This shelf carries welding equipment beside and behind the robot's column. x runs outward from the column's side face, y back from the track's centre line, midway between its two rails.

| Unit | Mass | Middle (x, y) | Base | M8 feet apart |
|---|---|---|---|---|
| Controller | 12 kg | 205, −45 | 350 x 390 | 300 x 340 |
| Welder | 36 kg | 580, −10 | 200 x 420 | 150 x 370 |
| Cooler | 6 kg | 205, 250 | 170 x 150 | 120 x 100 |
| Gas cylinder | 36 kg | −65, 500 | 229 socket | none |

The first three are screwed from below and take cables up to 16 mm thick through the middle of their bases. A bracket along the column from y = −215 to 215, and two ribs at y = −140 and 70 out to x = 652, hold the shelf from below. The column's back is at y = 342. Keep within x = 800 and y = 700. We need 40 a year.

The cylinder stands behind the column and the rest beside it, so the shelf is one L-shaped plate that wraps round the corner. It clears the column's back by 28 mm. The outer edge at x = 705 leaves 25 mm beyond the welder.

The cylinder is the hard load, because it hangs far behind the last rib. The weakest section is across the cooler's cable port at y = 250, where 285 mm of width remains. There 353 N x 250 mm = 88 N m from the cylinder, and 47 N m from the 23 kg of plate behind the section, stress a 15 mm plate to about 13 MPa. That thickness needs no third rib under the cylinder.

S235 is cut by laser, with 10 mm radii on the corners away from the column. Each of the three cases has a 100 mm port, wide enough for plugs and several leads. The twelve 9 mm holes for M8 screws are drilled.

The part in build123d (millimetres):

```python
"""Shelf. The column's side face is at x = 885 here, so x is 885 more than in the brief; y is the same, and z = 0 is the underside."""

from build123d import *

CLEAR = {2.5: 2.7, 3: 3.4, 4: 4.5, 5: 5.5, 6: 6.6, 8: 9, 10: 11, 12: 13.5, 16: 17.5, 20: 22}  # ISO 273 clearance holes


def row(pitch, count, centre=0):
    return [centre + pitch * (k - (count - 1) / 2) for k in range(count)]


def grid(xs, ys):
    return [(x, y) for x in xs for y in ys]


CABLE_PORT = 100
COLUMN_X = 670
COLUMN_W = 430
COLUMN_RIGHT = COLUMN_X + COLUMN_W / 2
SHELF_T = 15
SHELF = [(COLUMN_RIGHT, -285), (1590, -285, 10), (1590, 215, 10), (1270, 215, 10), (1270, 630, 10), (690, 630, 10), (690, 370), (COLUMN_RIGHT, 370)]
CONTROLLER_AT, CONTROLLER = (1090, -45), (350, 390, 130)
WELDER_AT, WELDER = (1465, -10), (200, 420, 375)
COOLER_AT, COOLER = (1090, 250), (170, 150, 220)


def outline(*corners):
    """A face in XY through corners (x, y), or (x, y, radius) where they are rounded."""
    face = Face(Wire.make_polygon([Vector(c[0], c[1]) for c in corners]))
    for x, y, radius in (c for c in corners if len(c) > 2):
        face = face.fillet_2d(radius, [face.vertices().sort_by_distance((x, y, 0))[0]])
    return face if face.normal_at().Z > 0 else -face


def rod(d, z0, z1, points=((0, 0),), place=Location(), mode=Mode.ADD):
    with Locations(*(place * Location((x, y, min(z0, z1))) for x, y in points)):
        Cylinder(d / 2, abs(z1 - z0), align=(Align.CENTER, Align.CENTER, Align.MIN), mode=mode)


def drill(d, z0, z1, points=((0, 0),), place=Location()):
    rod(d, z0, z1, points, place, Mode.SUBTRACT)


def prism(face, z0, z1, place=Location(), mode=Mode.ADD):
    extrude(place * Location((0, 0, z0)) * face, z1 - z0, dir=Plane(place).z_dir, mode=mode)


def shifted(points, x, y):
    return [(a + x, b + y) for a, b in points]


def case_feet(size, centre=(0, 0)):
    return shifted(grid(row(size[0] - 50, 2), row(size[1] - 50, 2)), *centre)


with BuildPart() as shelf:
    prism(outline(*SHELF), 0, SHELF_T)
    drill(CLEAR[8], 0, SHELF_T, [*case_feet(CONTROLLER, CONTROLLER_AT), *case_feet(WELDER, WELDER_AT), *case_feet(COOLER, COOLER_AT)])
    drill(CABLE_PORT, 0, SHELF_T, [CONTROLLER_AT, WELDER_AT, COOLER_AT])

result = shelf.part
```
